- Carries the laser head and the fume pipe of a solar cell scriber on the slider of its horizontal arm. Positions count from the middle of the slider's seats, depths forward from their plane.
- Slider: 110 mm long, two seats with inner edges 64 mm apart, M4 threads 66 mm along by 73 mm up.
- Head mount: 72 mm wide, 84 mm high, central, its back at depth 11 mm; M5 clearance holes 59 mm along by 46 mm up. It must stand upright.
- Pipe clamps: two, each 42 mm wide, centred 93 mm to the left, backs at depth 12 mm; M4 threads 24 mm along, in rows 36 mm apart.
- Sensor flag, for the arm's limit and home switches: central above the plate's top edge, on two spacers 17 mm long; M3 screws 10 mm apart, at depth 6 mm.
- Arm: left of the slider, screw heads on its cover come within 0.8 mm of the seats' plane.
- Load: 100 N by hand, on the nozzle's tip 190 mm below the middle, or on the pipe.
- Moves at 400 mm/s, in silicon dust. 120 a year.

Head and fume pipe must travel together, so one plate carries both: 170 x 84 x 12 mm, reaching 115 mm to the left and 55 mm to the right. It is milled from 6061 plate and anodised.

- A groove 72.1 mm wide and 1 mm deep holds the head mount upright.
- A tongue on the back, 63.9 mm wide, squares the plate to the slider. It is only 100 mm long: carried on to the left, its 1.5 mm would strike the cover's screw heads.
- The slider's screw heads are sunk 0.5 mm below the groove's floor, because the mount covers them.
- The clamps are screwed on from behind, with heads sunk 1.5 mm to pass the arm.
- The mount's M5 threads run through plate and tongue, 12.5 mm in all.
- The sensor flag's two M3 threads are blind, 7.5 mm deep in the top edge.
- A forward pull on the nozzle's tip gives 100 x 226.5 / 73 = 310 N, shared by the two lower M4 screws. A pull on the pipe bends the plate at its left screws by about 100 x 60 / (68 x 11² / 6) = 4.4 MPa.

The part in build123d (millimetres):

```python
"""X saddle, drawn lying on its back.

From the middle of the slider's seats, x runs to the right along the arm, y up the machine and z forward; UP, BACK and FRONT are those of the lying plate.
"""

from build123d import *

UP = (0, 0, 1)
RIGHT = (1, 0, 0)
BACK = (0, 1, 0)
FRONT = (0, -1, 0)
LOW, HIGH = (Align.CENTER, Align.CENTER, Align.MIN), (Align.CENTER, Align.CENTER, Align.MAX)
CUT = Mode.SUBTRACT
SIDES = (1, -1)
CLEAR = {3: 3.4, 4: 4.5, 5: 5.5, 6: 6.6, 8: 9}
COUNTERBORE = {3: 6, 4: 8, 5: 10, 6: 11, 8: 15}
PITCH = {3: 0.5, 4: 0.7, 5: 0.8, 6: 1, 8: 1.25, 10: 1.5, 16: 2}
TAP_DRILL = {3: 2.5, 4: 3.3, 5: 4.2, 6: 5, 8: 6.8}
THREAD_DEPTH, RUN_OUT = {3: 7.5, 4: 10.5, 5: 10}, 3  # of blind threads; their holes go on for three pitches
REGISTER_PLAY = 0.1
SLIDER_L = 110
RISER_IN = 32
RISER_TOP = 67
RISER_HOLES = (66, 73)
SADDLE_W, SADDLE_SEAT = 84, 6.5
TONGUE = (100, 2 * RISER_IN - REGISTER_PLAY)
TONGUE_H = 1.5
LET_IN = 1  # the head mount is let in so deep, between milled edges
FLAG_Z = 73
FLAG_HOLES = 10
X_SADDLE_T = 12
X_SADDLE_LEFT = 115
HEAD_X = 10
MOUNT_W = 72
MOUNT_HOLES = (59, 46)
PIPE_X = -83
CLAMP_PITCH = 36
CLAMP_HOLES = 24


def at(origin, z=UP, x=None):
    """The place whose z axis points along z."""
    return Plane(origin, x or (BACK if abs(z[0]) == 1 else RIGHT), z).location


def grid(size, z=0, x=0, y=0):
    """The four corners of a rectangular pattern."""
    return [(x + a * size[0] / 2, y + b * size[1] / 2, z) for a in SIDES for b in SIDES]


def block(x0, x1, y0, y1, z0, z1, mode=Mode.ADD):
    with Locations(((x0 + x1) / 2, (y0 + y1) / 2, (z0 + z1) / 2)):
        Box(abs(x1 - x0), abs(y1 - y0), abs(z1 - z0), mode=mode)


def bosses(points, d, length, way=UP, mode=Mode.ADD):
    with Locations(*[at(p, way) for p in points]):
        Cylinder(d / 2, length, align=LOW, mode=mode)


def holes(points, d, depth, way=UP):
    bosses(points, d, depth, way, CUT)


def blind_threads(points, d, way=UP):
    holes(points, d, THREAD_DEPTH[d], way)
    holes(points, TAP_DRILL[d], THREAD_DEPTH[d] + RUN_OUT * PITCH[d], way)


def let_in(width, length, z):
    """A shallow groove along y, in the face at z, that lines up a piece of this width."""
    with Locations((0, 0, z)):
        Box(width + REGISTER_PLAY, length, LET_IN, align=HIGH, mode=CUT)


FLAG_SCREWS = [(s * FLAG_HOLES / 2, SADDLE_W / 2, FLAG_Z - RISER_TOP) for s in SIDES]


def saddle_plate(left, t):
    block(-left, SLIDER_L / 2, -SADDLE_W / 2, SADDLE_W / 2, 0, t)
    Box(*TONGUE, TONGUE_H, align=HIGH)
    holes(grid(RISER_HOLES), CLEAR[4], t)
    holes(grid(RISER_HOLES, SADDLE_SEAT), COUNTERBORE[4], t)
    blind_threads(FLAG_SCREWS, 3, FRONT)


CLAMP_SCREWS = grid((CLAMP_HOLES, CLAMP_PITCH), x=PIPE_X - HEAD_X)

with BuildPart() as saddle:
    saddle_plate(X_SADDLE_LEFT, X_SADDLE_T)
    let_in(MOUNT_W, SADDLE_W, X_SADDLE_T)
    holes(grid(MOUNT_HOLES, -TONGUE_H), 5, X_SADDLE_T + TONGUE_H)
    holes(CLAMP_SCREWS, CLEAR[4], X_SADDLE_T)
    holes(CLAMP_SCREWS, COUNTERBORE[4], X_SADDLE_T - SADDLE_SEAT)

result = saddle.part
```
